- A threaded neck on the roof of a spray tank; it carries the cap through which the tank breathes.
- Datum: where the neck's vertical axis meets the roof.
- Roof: HDPE, 4 mm thick, sloping 7 degrees, with a 25 mm hole at the datum.
- Cap: internal thread M63 x 2. When tight, its skirt ends 27 mm above the datum.
- The cap's foam ring, 49 mm inside and 60.5 outside, must land on a flat rim 43 mm above the datum.
- The joint to the tank must be leak-tight and permanent, without screws through the wall.
- Pesticide and fertiliser, sunlight, and tightening by hand.
- 400 a year.

A permanent, tight joint to an HDPE roof points to welding, so the neck is HDPE too and is hot-plate welded. Its foot is cut at the roof's 7 degrees, which leaves the axis upright. The ring there is about 3.2 mm wide and 60 mm across, well clear of the 25 mm hole. The weld melts away about 1 mm of the foot. If the foot ended on the roof, the rim would end near 42 mm above the datum and not at 43, so the foot is 1 mm longer. Before the mould is made, trial welds must confirm that figure.

The rim is about 3.6 mm wide from a 55 mm bore outward. The foam ring covers the inner 2.75 mm of it, just inside the thread's root. The thread runs 19 mm down from the rim, past the end of the cap's skirt, so the foam closes before the thread runs out. Below the thread the outside steps in by 1 mm.

Moulding suits a round part with a sloping foot. The bore narrows downward and the threaded shank widens by 0.55 degrees, so both have draft. The thread is cut afterwards, which saves side slides in the mould at 400 a year. About 2.8 mm of wall stays under its root.

The model, in build123d:

```python
"""Vent neck. z runs up its axis from the top of the closed cap, 49.2 mm above the datum on the roof."""

import math
from build123d import *

UP = (0, 0, 1)


def sin(angle):
    return math.sin(math.radians(angle))


def cos(angle):
    return math.cos(math.radians(angle))


def tan(angle):
    return math.tan(math.radians(angle))


def spot(place, *point):
    """Where a point of a placed frame lies."""
    return (place * Pos(*point)).position


def way(place, *direction):
    """Where a direction of a placed frame points."""
    return spot(place, *direction) - place.position


TANK_TOP = 618
ROOF_BREAK = 6
ROOF_SLOPE = 7
CAP_X = -61
CAP_WALL = 3
VENT_THREAD = (63, 2, 19)
THREAD_DRAFT, THREAD_LEAD = 0.55, 0.8
NECK_WALL = 4
NECK_BREAK = 0.2
VENT_Z = 659
FOAM_T = 3.3
WELD_STOCK = 1  # the part of the foot that melts away in the weld
VENT = Pos(CAP_X, 0, VENT_Z)
ROOF = Plane((ROOF_BREAK, 0, TANK_TOP), x_dir=(cos(ROOF_SLOPE), 0, sin(ROOF_SLOPE)), z_dir=(-sin(ROOF_SLOPE), 0, cos(ROOF_SLOPE)))
ADD = Mode.ADD


def outline(points, plane=Plane.XY, inset=0):
    """A polygon as a sketch; a third number rounds that corner."""
    with BuildSketch() as flat:
        with BuildLine():
            Polyline(*[p[:2] for p in points], close=True)
        make_face()
        for x, y, radius in [p for p in points if len(p) > 2]:
            fillet(flat.vertices().sort_by_distance((x, y, 0))[0], radius)
        if inset:
            offset(amount=-inset)
    return plane.location * flat.face()


def turned(points, place=Pos(), mode=ADD):
    """A profile of (radius, z) revolved about the z of a place."""
    revolve(outline(points, Plane(place * Plane.XZ.location)), Axis(place.position, way(place, *UP)), mode=mode)


NECK_TOP = -CAP_WALL - FOAM_T


def roof_from(place):
    return Plane(place.inverse() * ROOF.location)


def thread_tip(d, z, length, lead=THREAD_LEAD):
    """The chamfered end of a drafted shank that runs from z for a length."""
    r = d / 2 - abs(length) * tan(THREAD_DRAFT)
    return [(r - lead, z), (r, z + math.copysign(lead, length))]


place = VENT
thread = VENT_THREAD
top = NECK_TOP

d, _, length = thread
r, collar = d / 2, top - length
with BuildPart() as part:
    turned([(r - NECK_WALL, top), *thread_tip(d, top, collar - top, NECK_BREAK), (r, collar), (r, collar - 1.5), (r - 1, collar - 2.5), (r - 1.7, top - 62), (r - NECK_WALL - 0.8, top - 62)])
    split(bisect_by=roof_from(place).offset(-WELD_STOCK))

result = part.part
```
